A carriage runs along a beam at 500 mm/s and drags the moving end of a cable chain behind it. We need the piece that joins the two. Chain, cables and hoses load it with about 30 N, mostly weight.

Take x from the carriage's side face, which is left as cast, positive away from it; y runs rearward from the bridge legs' front faces, z up from the beam's underside.
- The side face has two M5 threads, at y = 277.6, z = 334.4 and at y = 285.4, z = 290.1.
- The chain is 50 wide and its end bracket 47, both centred on y = 300, with their tops at z = 146. The end bracket has two M4 threads from above, at x = 28 and y = 288 and 312.
- The beam's rear wall is at y = 257 and a cover's inside at y = 341, with screw ends that reach in to y = 337 at z = 290. Above z = 345 the cover slopes in toward the beam at 45 degrees; its inside is at z = 362 where y = 325. All this stands still while the carriage passes.

Sixty a year.

The threads are 144 and 188 mm above the chain and face sideways, while the chain wants a flat seat from above. An L of folded sheet joins them with one bend: an upright 205 high on the carriage's face, and a foot 42 long over the chain's end.

It is 57 wide, from y = 268 to 325. That covers both rows of screws and leaves 11 mm to the beam, 16 to the cover's wall and 12 to its screw ends. The cover's slope comes nearest, 8 mm from the upright's top rear corner.

The load is small. 30 N acts about 27 mm from the middle of the upright, 0.8 N m. Across the upright at a 5.5 mm screw hole, 3 mm sheet sees about 10 MPa.

It is cut by laser from 5052, which folds without cracking at the 3 mm inside radius, and tumbled to take off the burrs beside the cables. It sits under a cover, so it stays unpainted.

The part in CadQuery (millimetres):

```python
"""Chain bracket. The carriage's side face lies at x = 75 here, not at 0; y and z are the brief's."""

import math
import cadquery as cq

CARRIAGE_X = 700
APEX_Y = 240
APEX_Z = 343
REAR_LEAN = 10
COVER_T = 2
HOOK_X = (-70, 75)
SADDLE_WALL = 25
SADDLE_GAP = 23
SIDE_T = 3
CHAIN_W = 50
CHAIN_H = 24
X_CHAIN_Y, X_CHAIN_X, X_CHAIN_R = 300, (479, 900, CARRIAGE_X + 103), 60
CLEAR = {3: 3.4, 4: 4.5, 5: 5.5, 6: 6.6, 8: 9, 12: 13.5}


def sin(angle):
    return math.sin(math.radians(angle))


def cos(angle):
    return math.cos(math.radians(angle))


def rear_track(down, out):
    """The (y, z) of a place down the sloping face at the top of the beam's rear, on which the carriage runs, and out from it."""
    return (APEX_Y + down * sin(REAR_LEAN) + out * cos(REAR_LEAN), APEX_Z - down * cos(REAR_LEAN) + out * sin(REAR_LEAN))


X_CHAIN_MOVING = [(X_CHAIN_X[2] - CARRIAGE_X, X_CHAIN_Y + s * 12) for s in (-1, 1)]
BRACKET_SCREWS = [rear_track(down, SADDLE_GAP + SADDLE_WALL / 2) for down in (15, 60)]

low = COVER_T + CHAIN_H + 2 * X_CHAIN_R
side = HOOK_X[1]
bend = 2 * SIDE_T

# The section of the bent sheet
part = (
    cq.Workplane("XZ", origin=(0, 268, 0))
    .moveTo(side, APEX_Z + 8)
    .lineTo(side, low + bend)
    .tangentArcPoint((side + bend, low), relative=False)
    .lineTo(side + 42, low)
    .lineTo(side + 42, low + SIDE_T)
    .lineTo(side + bend, low + SIDE_T)
    .tangentArcPoint((side + SIDE_T, low + bend), relative=False)
    .lineTo(side + SIDE_T, APEX_Z + 8)
    .close()
    .extrude(-(X_CHAIN_Y + CHAIN_W / 2 - 268))
)

bracket_holes = (
    cq.Workplane("YZ", origin=(side, 0, 0))
    .pushPoints(BRACKET_SCREWS)
    .circle(CLEAR[5] / 2)
    .extrude(SIDE_T)
)
chain_holes = (
    cq.Workplane("XY", origin=(0, 0, low))
    .pushPoints(X_CHAIN_MOVING)
    .circle(CLEAR[4] / 2)
    .extrude(SIDE_T)
)

result = part.cut(bracket_holes).cut(chain_holes)
```
